- Middle ground wheel inside a mower's rubber track: it presses the lower run down and guides it.
- Its axis is 68 mm above the track's inner face.
- The track has two rows of guide lugs, 28 mm apart at the foot and 20 mm tall; the wheel runs between them.
- It turns on two sealed bearings, 25 × 47 × 12 mm.
- Flanges of 30 mm diameter beside the bearings stand 52.2 mm apart and hold the wheel sideways.
- Load about 1,000 N when the machine rocks over a ridge, with side thrust on slopes.
- 155 rpm, in mud and grit.
- 800 needed yearly.

Grit and side thrust from the lugs wear a wheel at its rim, and stones strike it, so I choose ductile iron. A sand casting needs only a pattern at 800 a year.

The rim is 136 mm across and 26 mm wide, which leaves 1 mm to each row of lugs. The web tapers from 18 mm at the hub to 7 mm under the rim, so it draws from the sand and stays clear of the lugs. The hub is 62 mm across; the lugs' tips pass 17 mm outside it.

The hub is cast solid and bored. Each side gets a bearing seat 12 mm deep, 0.02 mm under the bearing's 47 mm for a light press, with a shoulder of 42 mm bore behind it. The hub is 52 mm wide, so the bearings' outer faces lie flush with it and have 0.2 mm of play between the flanges.

The part in FreeCAD (millimetres):

```python
"""Roller."""

import math
import FreeCAD as App
import Part
from FreeCAD import Vector

ROLLER_D = 136
RIM_WIDTH, RIM_DEPTH, HUB_D, HUB_WIDTH = 26, 7, 62, 52
BEARING, BEARING_PRESS, BEARING_SHOULDER = (25, 47, 12), 0.02, 42  # 6005-2RS, in a seat of N7


def rounded(corners):
    """A face in the XZ plane through corners (u, v) or (u, v, radius)."""
    points = [Vector(corner[0], 0, corner[1]) for corner in corners]
    starts, ends, arcs = [], [], []
    for k, corner in enumerate(corners):
        p = points[k]
        if not corner[2:]:
            starts.append(p)
            ends.append(p)
            arcs.append(None)
            continue
        radius = corner[2]
        a = (points[k - 1] - p).normalize()
        b = (points[(k + 1) % len(points)] - p).normalize()
        angle = a.getAngle(b) / 2
        start = p + a * (radius / math.tan(angle))
        end = p + b * (radius / math.tan(angle))
        middle = p + (a + b).normalize() * (radius / math.sin(angle) - radius)
        starts.append(start)
        ends.append(end)
        arcs.append(Part.Arc(start, middle, end).toShape())

    edges = []
    for k, arc in enumerate(arcs):
        if arc:
            edges.append(arc)
        edges.append(Part.LineSegment(ends[k], starts[(k + 1) % len(starts)]).toShape())
    return Part.Face(Part.Wire(edges))


def turned(profile):
    """A round piece from its half section (r, z) or (r, z, radius)."""
    return rounded(profile).revolve(Vector(0, 0, 0), Vector(0, 0, 1), 360)


def wheel_half(d):
    """One side of a cast wheel's section, from the hub's corner out to the rim."""
    r, hub = d / 2, HUB_D / 2
    return [(hub - 0.5, HUB_WIDTH / 2), (hub + 0.5, 9, 4), (r - RIM_DEPTH - 1, 3.5, 3), (r - RIM_DEPTH, RIM_WIDTH / 2)]


def wheel_rim(d):
    return [(d / 2 - 1.5, RIM_WIDTH / 2), (d / 2, RIM_WIDTH / 2 - 1.5), (d / 2, 1.5 - RIM_WIDTH / 2), (d / 2 - 1.5, -RIM_WIDTH / 2)]


SEAT_R, SEAT_FLOOR = (BEARING[1] - BEARING_PRESS) / 2, HUB_WIDTH / 2 - BEARING[2]  # a bearing is pressed in from each side, down to its shoulder
WHEEL_SEAT = [(SEAT_R + 0.5, HUB_WIDTH / 2), (SEAT_R, HUB_WIDTH / 2 - 0.5), (SEAT_R, SEAT_FLOOR), (BEARING_SHOULDER / 2, SEAT_FLOOR)]
d = ROLLER_D

half = WHEEL_SEAT[::-1] + wheel_half(d)
result = turned(half + wheel_rim(d) + [(u, -v, *radius) for u, v, *radius in half[::-1]])
Part.show(result)
```
